Three switch blades at 600 V have to turn together through 40 degrees, insulated from each other and from the steel that drives them; this rotor body joins them. Along its axis, from the middle pole, the 3 mm blades stand at -48, 0 and 48 mm on a 10 mm square steel spine that runs from -89 to 81 mm. Each blade has an eye 27 mm across with a 16 mm square hole, its corners rounded to 5 mm. The case's end walls, with outer faces at -74 and 74 mm, have 20.5 mm bearings; partitions 4 mm thick at -24 and 24 mm have 21.6 mm holes, through which arc gas must not pass freely. Fixed contacts reach to 17.3 mm from the axis at each blade. A spring throws the rotor against an estimated 2.3 N m of contact drag. Indoor use; 4,000 a year.

The body has to insulate, survive arcs and lock three blades at one angle. BMC, a glass-filled polyester, does all three, and compression moulding it over the spine and blades removes every fastener. The spine carries the torque, so the moulding only passes each blade's share across.

- **Insulation:** the moulding fills the gap between spine and blade, 3 mm on the flats and 2.2 mm at the corners.
- **Journals:** 20 mm diameter, 0.5 mm loose in the bearings, with 2.9 mm of wall over the spine's corners.
- **Blade collars:** 10 mm wide, so 3.5 mm backs each face of a blade. At 32 mm diameter they clear the fixed contacts by 1.3 mm.
- **Baffles:** 28 mm discs stand on both sides of each partition and cover its hole by 3.2 mm all round.

The baffles at the first partition run 0.2 mm off it and set the end play. Those at the second have 0.7 mm, so an error in pitch can't bind the rotor. Collar and baffle faces slope by 0.4 mm to leave the mould.

The model, in CadQuery:

```python
"""Crossbar. Moulded over the spine and the three blades; its axis is z, and the middle pole stands at z = 122."""

import cadquery as cq

HEAVY = 3
POLE_PITCH = 48
FIRST_POLE = 74
CHAMBER = 44
POLES = [FIRST_POLE + i * POLE_PITCH for i in range(3)]
PARTITIONS = [x + POLE_PITCH / 2 for x in POLES[:2]]
CASE_X = POLES[1]
CASE_WIDTH = 148
STRAP = 14
BLADE_R = 49
BLADE_WIPE = 6
SECTOR_R = 29
SPINE = 10
JOURNAL = 20
HUB_R = 16
FORK_X = 33


def plate(points, t):
    """A flat of thickness t; a third number rounds that corner."""
    flat = cq.Workplane("XY").polyline([p[:2] for p in points]).close().extrude(t)
    for x, y, r in (p for p in points if len(p) == 3):
        flat = flat.edges(cq.selectors.NearestToPointSelector((x, y, t / 2))).fillet(r)
    return flat


SPINE_END = CASE_X + CASE_WIDTH / 2 + 7


def make_spine():  # carries the torque from the fork to each blade; its bare ends set it in the mould
    return cq.Workplane("XY", origin=(0, 0, FORK_X)).rect(SPINE, SPINE).extrude(SPINE_END - FORK_X)


def make_blade():
    """As it stands closed. The toe breaks at the line contact, tip last, and opens 18; the sector never leaves the load contact."""
    eye, bore = HUB_R - 2.5, SPINE / 2 + 3
    sector = (
        cq.Workplane("XY")
        .circle(SECTOR_R)
        .extrude(HEAVY)
        .intersect(
            cq.Workplane("XY", origin=(-1, 7, 0))
            .box(SECTOR_R + 1, 2 * SECTOR_R - 7, HEAVY, centered=False)
        )
        .edges("|Z")
        .fillet(1.5)
    )
    arm = plate([(-eye, eye, 10), (-eye, -eye, 10), (-1, -eye, 1.5), (-1, STRAP + 1 - BLADE_R, 5), (-BLADE_WIPE, -BLADE_R, 1.5),
                 (BLADE_WIPE, -BLADE_R, 3), (eye, -35, 10), (eye, eye)], HEAVY)
    # the moulding insulates it from the spine, and keys it
    keyway = cq.Workplane("XY").rect(2 * bore, 2 * bore).extrude(HEAVY).edges("|Z").fillet(5)
    return sector.union(arm).cut(keyway)


r, half, wall = JOURNAL / 2, CASE_WIDTH / 2 + 1, (POLE_PITCH - CHAMBER) / 2
collars = [(x - 5, x + 5, HUB_R) for x in POLES]
for x, gap in zip(PARTITIONS, (wall + 0.2, wall + 0.7)):  # these baffle the partitions; the first pair takes the end play
    collars += [(x - gap - 3, x - gap, 14), (x + gap, x + gap + 3, 14)]
profile = [p for a, b, rim in sorted(collars) for p in ((r, a), (rim, a + 0.4), (rim, b - 0.4), (r, b))]

bar = (
    cq.Workplane("XZ")
    .polyline([(0, CASE_X - half - 0.2), (r, CASE_X - half), *profile, (r, CASE_X + half), (0, CASE_X + half + 0.2)])
    .close()
    .revolve(360, (0, 0), (0, 1))
    .cut(make_spine())
)
blade = make_blade()
for x in POLES:
    bar = bar.cut(blade.translate((0, 0, x - HEAVY / 2)))

result = bar
```
